- Closes the underside of a lifting leg's aluminium foot and supports the bronze ball seat in it.
- Foot: a round recess 80.4 mm across and 5 mm deep, with two M6 threads opposite each other on a 58 mm circle.
- Seat: a spigot 22 mm across passes through the middle; its 32 mm rim presses down on the plate with up to 4 kN.
- A rubber pad is stuck over the whole underside, so nothing may stand proud.
- When the rig is lifted, the screws carry only the weight of plate, seat and pad.
- Damp floors. The foot is opened on site with a hexagon key.
- 1,200 a year.

This is a flat disc with holes, so it is laser cut from 5 mm sheet and needs no turning. S235 is strong enough: the seat's rim rests on about 396 mm², and 4 kN gives 10 MPa there. The soft pad, 90 mm across, spreads the load, so the plate also bends. On each side of the middle line 2 kN comes down at 8.8 mm and is borne by the pad at 19.1 mm, which makes 20.6 N m. The weakest section runs through the middle hole and both screw holes. With the countersinks taken off, it keeps about 148 mm³, so it sees about 139 MPa, against a yield of 235 MPa. A hole's edge may see twice the 139 MPa and yield a little there, but the section as a whole gives way only at about 56 N m.

At 80 mm across, the disc drops into its recess with 0.2 mm all round. The 22.8 mm hole clears the spigot by 0.4 mm, so recess and spigot cannot fight. The countersunk heads centre the plate within the recess's play.

The pad needs a flat sole, so both screws are countersunk. The countersinks are 13.4 mm wide and 3.4 mm deep, which leaves 1.6 mm of straight 6.6 mm hole below them. They are drilled in a jig after cutting. Zinc plating protects the plate from damp that creeps past the pad.

The model, in build123d:

```python
"""Foot plate, drawn upside down: the seat presses on z = 0, and the underside with its countersinks is at z = PLATE_T."""

import math
from build123d import *

FOOT_PCD = 58
SEAT_SPIGOT = 22
PLATE_D = 80
PLATE_T = 5
PLATE_PLAY = 0.4
PLATE_HOLE = 6.6
SINK_D = 13.44
PLATE_BORE = SEAT_SPIGOT + 2 * PLATE_PLAY
LOW = (Align.CENTER, Align.CENTER, Align.MIN)


def barrel(d, z0, z1, mode=Mode.ADD):
    """A round step between two heights."""
    with Locations((0, 0, min(z0, z1))):
        Cylinder(d / 2, abs(z1 - z0), align=LOW, mode=mode)


def bore(d, z0, z1):
    barrel(d, z0, z1, Mode.SUBTRACT)


def polar(d, angles):
    return [(d / 2 * math.cos(math.radians(a)), d / 2 * math.sin(math.radians(a))) for a in angles]


FOOT_HOLES = polar(FOOT_PCD, (0, 180))

with BuildPart() as plate:
    barrel(PLATE_D, 0, PLATE_T)
    bore(PLATE_BORE, 0, PLATE_T)
    with Locations(*[(x, y, PLATE_T) for x, y in FOOT_HOLES]):
        CounterSinkHole(PLATE_HOLE / 2, SINK_D / 2, counter_sink_angle=90)

result = plate.part
```
